Two M10 screws, 20 mm apart, clamp a top jaw to a chuck's master jaw, and this nut takes their pull: 28 kN each. It should also line the top jaw up sideways. The clamping plane under the slot's lips is zero, up positive.

The slot is 12 mm wide above zero. Below, it is 16 mm wide and 9 mm deep, with 1.8 mm chamfers in the floor's corners. It is open at the outer end, 11.5 mm beyond the outer screw, and closes in a half-round end. The nut is set up to 3 mm outward and must stay inside; set 9 mm inward, its inner screw is at the centre of the round end.

The top jaw's teeth begin at about 9 mm, and its underside has a 12 mm groove up to 14.5 mm. The screws' tips reach -5 mm. Expect coolant and frequent resetting. Three per chuck, 3,000 a year.

Pressure on the shoulders decides the steel. A 15.8 mm foot under a 12 mm slot bears on 1.9 mm a side, about 120 mm² in all, so 56 kN gives 470 MPa. 42CrMo4 hardened to 36 HRC yields at roughly twice that. The nut is milled from bar, drilled and tapped before hardening, then blackened against coolant.

The foot is 7.5 mm deep, which leaves 1.5 mm below it for chips, and its bottom edges are chamfered 1 mm. The tongue is 11.9 mm wide and rises 13.5 mm, so it enters the top jaw's groove by 4.5 mm and lines it up. It also gives each screw 18.5 mm of thread.

The inner end is round to match the slot's end. The outer end stops 8 mm beyond its screw, so it is still 0.5 mm inside when set 3 mm outward.

The part in OpenSCAD (millimetres):

```openscad
// T-nut. Its foot pulls under the master jaw's lips; its tongue lines the top jaw up.

$fn = 96;

TEE_W = 12;
JAW_M = 10;
JAW_SCREW_SPACING = 20;
JAW_HOLES = [[0, 0], [-JAW_SCREW_SPACING, 0]];
NUT_END = 8;
NUT_W = 15.8;
NUT_FOOT = 7.5;
NUT_H = 13.5;
NUT_PLAY = 0.1;
NUT_CHAMFER = 1;
NUT_LEAD = 0.3;
eps = 0.01;

// Square at the +x end, round about the far screw
module outline(width, inset = 0) {
    w = width - 2 * inset;
    translate([-JAW_SCREW_SPACING, -w / 2])
        square([NUT_END + JAW_SCREW_SPACING - inset, w]);
    translate(JAW_HOLES[1])
        circle(d = w);
}

// Bar on z = 0 with its top edges chamfered
module bar(width, height, chamfer) {
    hull() {
        linear_extrude(height - chamfer)
            outline(width);
        linear_extrude(height)
            outline(width, chamfer);
    }
}

difference() {
    union() {
        mirror([0, 0, 1])
            bar(NUT_W, NUT_FOOT, NUT_CHAMFER);
        translate([0, 0, -eps])
            bar(TEE_W - NUT_PLAY, NUT_H + eps, NUT_LEAD);
    }
    for (p = JAW_HOLES)
        translate([p[0], p[1], -NUT_FOOT - eps])
            cylinder(h = NUT_FOOT + NUT_H + 2 * eps, d = JAW_M);
}
```
